- Holds a stepper motor off an axis end plate, around the shaft coupling. 2,400 a year.
- Datum: plate face, z outward, on the screw's axis.
- On the plate: a round retainer, 38.1 mm diameter, whose screw heads reach z = 7.3 at 17.8 mm radius. The ball screw ends at z = 19.
- Motor: NEMA 23, 56.4 mm square, pilot 38.1 x 1.6, shaft 21 mm long, M5 screws on a 47.14 mm square running through to the plate. The two shaft ends need about 2 mm between them.
- Coupling: 25 mm diameter, z = 10 to 36. Its clamp screws lie at z = 14 and 32, 8 mm off axis, and must be reached from the side with the motor on.
- Carries a 1 kg overhung motor and 1.5 N m. Coolant splashes.

Screw end, gap and motor shaft add up to 19 + 2 + 21 = 42 mm, and that is the length. Four loose pillars would do the job but leave the coupling open to coolant and fingers, so I make a closed block.

Its section is the same all along: a 57 mm square, a 32 mm bore that clears the coupling by 3.5 mm, and four 5.5 mm screw holes. That makes it an extrusion in 6063, sawn and anodised black, with little left to mill.

Each end gets a 38.2 mm seat, 8 mm deep. One centres on the retainer and swallows its screw heads, which the 32 mm bore would foul. The other takes the motor's pilot. So the motor lines up with the screw by round fits, not by its clearance holes.

Two 7 mm holes in one side lead straight to the coupling screws. A motor can be changed without touching the ball screw. Left open, both holes would let coolant splash in on the coupling. So each is shut with a push-in plug of soft plastic for a 7 mm hole, pulled out to reach the screw. I take the ribbed kind, which grips the hole itself; a snap-in plug for sheet can't catch behind a wall over 10 mm thick. Its shank is 10 mm long at most, and the coupling begins 28.5 - 12.5 = 16 mm in from that side.

The model, in build123d:

```python
"""Motor spacer."""

from build123d import *

CLEAR = {3: 3.4, 4: 4.5, 5: 5.5, 6: 6.6, 8: 9}
LEAD_IN = 0.5  # chamfer at the mouth of a seat; seats are bored H7
COUPLING_L = 26
COUPLING_Z = 10
COUPLING_HUB = 8
COUPLING_SCREWS = [(-4, 8, z) for z in (COUPLING_HUB / 2, COUPLING_L - COUPLING_HUB / 2)]
MOTOR_PITCH = 47.14
MOTOR_HOLES = [(i * MOTOR_PITCH / 2, j * MOTOR_PITCH / 2) for i in (-1, 1) for j in (-1, 1)]
SPACER_W, SPACER_L, SPACER_BORE, SPACER_R = 57, 42, 32, 3
SPACER_PILOT, SPACER_PILOT_DEEP = 38.2, 8  # takes the NEMA 23 pilot at one end, the retainer and its screws at the other
SPACER_KEY_D = 7  # ways in to both screws of the coupling, each shut with a ribbed push-in plug
SPACER_KEY_HOLES = [(-SPACER_W / 2, y, COUPLING_Z + z) for _, y, z in COUPLING_SCREWS]
HIGH = (Align.CENTER, Align.CENTER, Align.MAX)
UP = (0, 0, 1)
DOWN = (0, 0, -1)
LEFT = (-1, 0, 0)


def facing(normal, points):
    """Places on a face with that outward normal, for holes and for the screws that go into them."""
    return [Plane(p, z_dir=normal).location for p in points]


def seat(d, deep):
    Hole(d / 2, deep)
    Cone(d / 2, d / 2 + LEAD_IN, LEAD_IN, align=HIGH, mode=Mode.SUBTRACT)


def spacer_section():
    with BuildSketch() as section:
        RectangleRounded(SPACER_W, SPACER_W, SPACER_R)
        Circle(SPACER_BORE / 2, mode=Mode.SUBTRACT)
        with Locations(*MOTOR_HOLES):
            Circle(CLEAR[5] / 2, mode=Mode.SUBTRACT)
    return section.sketch


with BuildPart() as spacer:
    extrude(spacer_section(), amount=SPACER_L, dir=UP)
    with Locations(*facing(DOWN, [(0, 0, 0)]), *facing(UP, [(0, 0, SPACER_L)])):
        seat(SPACER_PILOT, SPACER_PILOT_DEEP)
    with Locations(*facing(LEFT, SPACER_KEY_HOLES)):
        Hole(SPACER_KEY_D / 2, SPACER_W / 2)

result = spacer.part
```
